- Needed: 100,000 handles a year for a glass coffee press, held in one hand while pouring.
- Mounting face: a vertical steel flat. Datum is the lower fixing's axis on that face; the upper fixing is 100 mm above.
- At each fixing a conical boss stands out 2 mm, 10.5 mm wide at its root and 6.5 mm at its top, with a 3.3 mm hole. An M3 screw from behind reaches 5.2 mm beyond the boss.
- The steel behind the upper fixing extends 11 mm above and below it. The top of the press's foot is 21.5 mm below the datum, and the table 35.5 mm.
- The glass wall lies 2.8 mm behind the mounting face. Midway between the fixings, fingers need 35 mm in front of that face.
- Reach from the face: at most 80 mm.
- Load: 50 N, acting 47 mm behind the face.
- The shop moulds no solid section over 14 mm. Washing water must not get trapped.

With fixings 100 mm apart, a C-shaped bow gives the hand a closed grip. It leaves 39 mm between its middle and the mounting face, and reaches 59.6 mm out.

Phenolic stays stiff when hot and moulds solid, so the grip itself has no seam or hollow to hold water. The 14 mm limit rules out a round grip of full thickness. The section is an oval, 20.6 mm deep and 13.8 mm wide at the middle, with its depth in the plane of bending.

If one section took the whole moment, 50 N x 96 mm = 4,800 Nmm, the slimmest (18.8 x 13.8 mm, 479 mm³) would see 10 MPa, which is low for phenolic.

Each end has a conical seat with 0.2 mm of play round the boss, and behind it a hole for a moulded-in brass M3 insert, 4 mm across and 6 mm long. The narrow hole beyond is left by the 2.4 mm mould pin that carries the insert.

Left dry, the two ends would let washing water creep into the 0.2 mm round each boss and the 2.5 mm of pin hole behind each insert, and stay there. So when the handle is fitted, each seat gets a bead of food-grade silicone, which fills the play round the boss, and each screw a medium-strength sealing thread locker, which closes the way through the insert. The silicone is a neutral-cure one, as the acid-cure kind attacks brass.

The part in CadQuery (millimetres):

```python
"""Handle. One solid moulding, with no seam or hollow in the grip for washing water.

It lies on its side: the mounting face is x = 0, the bow reaches toward -X, and +Y is up in use.
The origin is midway between the fixings, so the brief's datum, the lower fixing, is at y = -50.
"""

import cadquery as cq
from math import cos, radians, sin

DIMPLE_D = 6.5
DIMPLE_H = 2
HANDLE_HALF = 50
HANDLE_ROWS = [(0, 49.3, 10.3, 6.9), (22.5, 50.5, 10, 6.9), (45, 51.6, 9.5, 6.9), (67.5, 51.1, 9.4, 6.9), (90, HANDLE_HALF, 9.8, 7.5)]
DIMPLE_PLAY, BUSH_D, BUSH_L = 0.2, 4, 6  # silicone fills the play at fitting; an M3 insert is moulded into each end
BUSH_PIN_D, BUSH_PIN_OUT = 2.4, 2.5  # the mould's pin passes the insert's minor diameter of 2.46 and stands out behind it


def polar(r, angle, z=0):
    return cq.Vector(r * cos(radians(angle)), r * sin(radians(angle)), z)


def dimple(play=0):
    return cq.Solid.makeCone(DIMPLE_D / 2 + DIMPLE_H + play, DIMPLE_D / 2 + play, DIMPLE_H)


BOW = [(180 - a, *row) for a, *row in HANDLE_ROWS[:0:-1]] + [(180 + a, *row) for a, *row in HANDLE_ROWS]


def end_core():
    """The hollows in one end of the handle: the dimple's seat, the insert, and the end of the pin that carries it in the mould."""
    bush = cq.Workplane("XY").circle(BUSH_D / 2).extrude(DIMPLE_H + BUSH_L)
    pin = cq.Workplane("XY").circle(BUSH_PIN_D / 2).extrude(DIMPLE_H + BUSH_L + BUSH_PIN_OUT)
    return cq.Workplane(obj=dimple(DIMPLE_PLAY)).union(bush).union(pin)


handle = cq.Workplane(
    obj=cq.Solid.makeLoft(
        [cq.Wire.makeEllipse(wide, thick, polar(r, a), polar(1, a + 90), cq.Vector(0, 0, -1)) for a, r, thick, wide in BOW]
    )
)
core = end_core().rotate((0, 0, 0), (0, 1, 0), -90)
for side in (1, -1):
    handle = handle.cut(core.translate((0, side * HANDLE_HALF, 0)))

result = handle
```
